- Top cap of a hand piston dispenser. It joins the grip sleeve to the piston's calibration screw, and the palm presses on it.
- Heights are from the sleeve's shoulder, which is 44 mm across. Above it stands an external 41 x 1.5 mm thread, 8 mm tall.
- The calibration screw has an 8 x 0.5 mm thread from -5.5 to 10.5 mm, and a 17 mm collar whose top is at -7.5 mm. It must turn three turns either way from there.
- The piston displaces 143 µl per millimetre. The screw must lock in steps of about 6 µl.
- A snap-in cover, 20 mm across and 2 mm thick, keys the screw. Its underside is at 13 mm. Its rim barb is 20.8 mm across, 1 mm above the underside. Four 1.8 mm pegs, 2 mm long, point down on a 16.4 mm circle.
- A shove of 100 N goes through the screw.
- Gloved hands, acid vapour, 15 to 40 °C. Yearly need: 3,000.

The cap must hold two threads of very different pitch. I mould it in PP on an unscrewing core, which forms the 41 x 1.5 mm thread. PP shrinks about 1.5%, or 0.25 mm over the central boss. That is half a pitch of the fine thread, so that one is drilled and tapped afterwards.

As the core unscrews, its nose must pass the thread's crests, which leave only 41 - 1.08 x 1.5 = 39.4 mm. Above the thread, from 9 mm up to the roof, the bore is therefore 39 mm wide, tapering to 38.8 mm. At the thread's full 41 mm the nose would be trapped by 0.8 mm a side. The sleeve's thread ends at 8 mm and stays clear of the step.

The 12.5 mm boss hangs 3.5 mm below the rim and gives 16.5 mm of thread. With the screw three turns down, 12.5 mm is still engaged, and 100 N / (π x 8 x 12.5) = 0.3 MPa in shear.

One turn is 0.5 mm, or 72 µl. Twelve holes for the cover's pegs therefore lock the screw every 6 µl. They are 2.1 mm wide, for 1.8 mm pegs.

The cover lies flush in a 20 mm recess, with an undercut for its barb. The roof steps down under the recess, so it stays about 2 mm thick. Six low ribs outside give gloves a grip.

The part in CadQuery (millimetres):

```python
"""Piston seat."""

import cadquery as cq

WALL = 2
PLAY = 0.3
BARB = 0.4
FINE_THREAD = (8, 0.5)
SEAT_THREAD = (41, 1.5)
SEAT_D, SEAT_H, SEAT_SPIGOT, SEAT_RIBS, COVER_D = 44, 15, 8, 6, 20
SEAT_BOSS_D = 12.5
SEAT_BOSS_DROP = 3.5
PEG_D = 1.8
PEG_R = 8.2
PEG_HOLES = 12


def turned(profile):
    """Revolves (r, z) points about the Z axis; (r, z, R) rounds a corner."""
    points = [p[:2] for p in profile]
    section = cq.Sketch().polygon([*points, points[0]])
    for r, z, radius in (p for p in profile if len(p) == 3):
        corner = cq.selectors.NearestToPointSelector((r, z, 0))
        section = section.vertices(corner).fillet(radius).reset()
    return cq.Workplane("XZ").placeSketch(section).revolve(360, (0, 0, 0), (0, 1, 0))


r, thread, boss, recess, roof = SEAT_D / 2, SEAT_THREAD[0] / 2, SEAT_BOSS_D / 2, COVER_D / 2, SEAT_H - WALL
piece = turned([
    (thread + 0.4, 0), (r + 0.2, 0), (r - 0.2, SEAT_H - 3.5, 6), (r - 1, SEAT_H, 1.2),
    (recess + 0.2, SEAT_H), (recess, roof + WALL / 2 + 0.5),
    (recess + BARB, roof + WALL / 2), (recess + BARB, roof),
    (FINE_THREAD[0] / 2, roof), (FINE_THREAD[0] / 2, -SEAT_BOSS_DROP),
    (boss - 0.3, -SEAT_BOSS_DROP), (boss, roof - WALL, 0.5),
    (recess + 1.8, roof - WALL), (recess + 2.8, roof),
    (thread - 1.1, roof, 0.8), (thread - 1, SEAT_SPIGOT + 1),  # the core's nose passes the thread's crests
    (thread, SEAT_SPIGOT + 1), (thread, 0.4),
])

rib = cq.Solid.makeCone(1, 0.55, SEAT_H - 4)
ribs = (
    cq.Workplane("XY")
    .polarArray(r - 0.45, 0, 360, SEAT_RIBS)
    .eachpoint(lambda loc: rib.moved(loc), True)
)

# lock the cover every 6 microlitres
peg_holes = (
    cq.Workplane("XY", origin=(0, 0, roof - WALL))
    .polarArray(PEG_R, 0, 360, PEG_HOLES)
    .circle((PEG_D + PLAY) / 2)
    .extrude(WALL)
)

result = piece.union(ribs).cut(peg_holes)
```
